Two of these, facing each other, grip a connector's cord so that a 150 N pull never reaches the wiring. Cords are round, 15 to 29 mm. The jaws sit either side of two flat tongues on the connector's end; the tongues are 6.3 mm thick, 20.8 mm long along the cord and centred on its axis, and each has an 8.6 mm cross hole 24.4 mm from the axis. A guide rib 3 mm wide runs outward from 24 mm radius on the face next to one end of each jaw, and reaches 6.5 mm along the cord. The jaws must be tightened with an ordinary screwdriver. Yearly need: 40,000.

Both jaws come from one mould: each has a screw seat on one side and a trapped nut on the other, so a pair turned to face each other takes two M5 × 35 screws, one from each jaw. Glass-filled PA6 V0 keeps them stiff, and 2.3 mm walls with ribs replace a solid block.

Under the nut a hollow peg, 8.4 mm across and 9 mm long, passes through the tongue's hole and carries the pull. A slot at one end runs on the guide rib.

The curved saddle has a middle rib that bites 0.8 mm deeper than its ends. Closed onto the tongues, the ribs stand 13 mm apart, so they press 1 mm a side into a 15 mm cord.

A 29 mm cord, which rests on the saddle's edges, just passes before the screws leave their nuts. Bitten 1 mm a side, it leaves 2.6 mm of screw in the nut and 1.6 mm of peg in the tongue; the grip there needs a test.

Small crush ribs hold the nut in its pocket.

The part in OpenSCAD (millimetres):

```openscad
// Clamp jaw. One side seats a screw's head, the other holds the opposite screw's nut behind a guide peg.

$fn = 96;
eps = 0.01;

DRAFT = 0.5;
SLOPE = tan(DRAFT);
WALL = 3;
PLAY = 0.2;
NUT_R = 32;
NUT_FLATS = 60;
TONGUE_L = 20.8;
TONGUE_T = 6.3;
JAW_TRAVEL = 3;
JAW_Y = TONGUE_T / 2 + JAW_TRAVEL;
JAW_W = TONGUE_L - 2 * PLAY;
JAW_WALL = 2.3;
CLAMP_X = 24.4;
CLAMP_BOSS_R = 6.4;
CLAMP_HEAD_Y = 14.6;
CLAMP_BOSS_Y = 23.3;
PEG_R = 4.2;
PEG_L = 9;
CLAMP_NUT_Y = 9;
GUIDE_W = 3;
GUIDE_L = 6.5;
JAW_DRAFT = 3;
JAW_RIB = GUIDE_L + PLAY - JAW_W / 2;
CORD_MIN = 15;
BITE = 1;
SADDLE_R = 14;
SADDLE_RIB = 0.8;
CROWN_Y = CORD_MIN / 2 - BITE + JAW_TRAVEL;

// A round of radius r at z0 that narrows toward z1.
module cone(r, z0, z1, draft = DRAFT) {
    h = abs(z1 - z0);
    narrow = r - h * tan(draft);
    translate([0, 0, min(z0, z1)])
        cylinder(h = h, r1 = z1 > z0 ? r : narrow, r2 = z1 > z0 ? narrow : r);
}

// A rectangle at z0 that narrows toward z1, below it.
module block(x0, x1, y0, y1, z0, z1) {
    h = z0 - z1;
    size = [x1 - x0, y1 - y0];
    translate([(x0 + x1) / 2, (y0 + y1) / 2, z0])
        mirror([0, 0, 1])
            linear_extrude(h, scale = [1 - 2 * h * SLOPE / size.x, 1 - 2 * h * SLOPE / size.y])
                square(size, center = true);
}

// The cord grip's outline: a round with four flats.
module facets(inset = 0) {
    intersection() {
        circle(NUT_R - inset, $fn = 240);
        rotate(45) square(NUT_FLATS - 2 * inset, center = true);
    }
}

// A hexagon at z0 that narrows toward z1, below it.
module hexagon(flats, z0, z1) {
    h = z0 - z1;
    translate([0, 0, z1])
        rotate(30)
            cylinder(h = h, r1 = (flats / 2 - h * SLOPE) / cos(30), r2 = flats / 2 / cos(30), $fn = 6);
}

// A jaw's faceted half round between its drafted ends. Z points out from the cord, which runs along Y.
module jaw_outline(inset, bottom = JAW_Y) {
    end = JAW_W / 2 - inset;
    lean = (NUT_R - JAW_Y) * tan(JAW_DRAFT);
    intersection() {
        rotate([90, 0, 90])
            linear_extrude(2 * (NUT_R + 1), center = true)
                polygon([[-end, bottom], [end, bottom], [end - lean, NUT_R], [NUT_R * SLOPE - end, NUT_R]]);
        rotate([90, 0, 0])
            linear_extrude(2 * JAW_W, center = true)
                facets(0.6 + inset);
    }
}

module jaw_hollow() {
    // leaves a rib, the guide's channel and the two bosses standing
    difference() {
        jaw_outline(JAW_WALL, JAW_Y - eps);
        block(-CLAMP_X, CLAMP_X, JAW_RIB, JAW_RIB + 2.6, NUT_R, JAW_Y - 2);
        block(-GUIDE_W / 2 - 2.5, GUIDE_W / 2 + 2.5, -JAW_W, JAW_RIB + 1, NUT_R, JAW_Y - 2);
        translate([-CLAMP_X, 0, 0]) cone(CLAMP_BOSS_R + JAW_WALL + 0.3, NUT_R, CLAMP_HEAD_Y - WALL);
        for (x = [-CLAMP_X, CLAMP_X])
            translate([x, 0, 0]) cone(CLAMP_BOSS_R - 0.3, NUT_R, JAW_Y - 2);
    }
}

module saddle(r, y0, y1) {
    translate([0, 0, CROWN_Y + SADDLE_RIB - SADDLE_R])
        rotate([90, 0, 0])
            cone(r, y0, y1, 0);
}

module nut_pocket() {
    difference() {
        hexagon(8.6, NUT_R, CLAMP_NUT_Y);
        for (a = [0:60:300])
            rotate(a) translate([4.45, 0, 0]) cone(0.7, CLAMP_NUT_Y - eps, CLAMP_NUT_Y + 5, 3);
    }
}

half = JAW_W / 2;

difference() {
    union() {
        jaw_outline(0);
        for (boss = [[-CLAMP_X, CLAMP_HEAD_Y + eps], [CLAMP_X, CLAMP_BOSS_Y]])
            translate([boss[0], 0, 0]) cone(CLAMP_BOSS_R - 0.1, JAW_Y, boss[1], 0.7);
        translate([CLAMP_X, 0, 0]) cone(PEG_R, JAW_Y + eps, JAW_Y - PEG_L, 0.7);
    }
    jaw_hollow();
    block(-GUIDE_W / 2 - 0.35, GUIDE_W / 2 + 0.35, -half - 1, JAW_RIB + PLAY, NUT_R, JAW_Y - eps);
    // saddle: the middle rib bites deeper than the end walls
    saddle(SADDLE_R - SADDLE_RIB, -half - eps, half + eps);
    for (side = [-1, 1])
        saddle(SADDLE_R, side * (half + eps), side * half / 2);
    translate([-CLAMP_X, 0, 0]) {
        cone(CLAMP_BOSS_R + 0.1, NUT_R, CLAMP_HEAD_Y);
        cone(PEG_R + PLAY, JAW_Y - eps, JAW_Y + JAW_TRAVEL);
    }
    // the nut's pocket, with tapered crush ribs
    translate([CLAMP_X, 0, 0]) nut_pocket();
    for (x = [-CLAMP_X, CLAMP_X])
        translate([x, 0, 0]) cone(5.7 / 2, JAW_Y - PEG_L - eps, CLAMP_HEAD_Y + eps, 0.7);
}
```
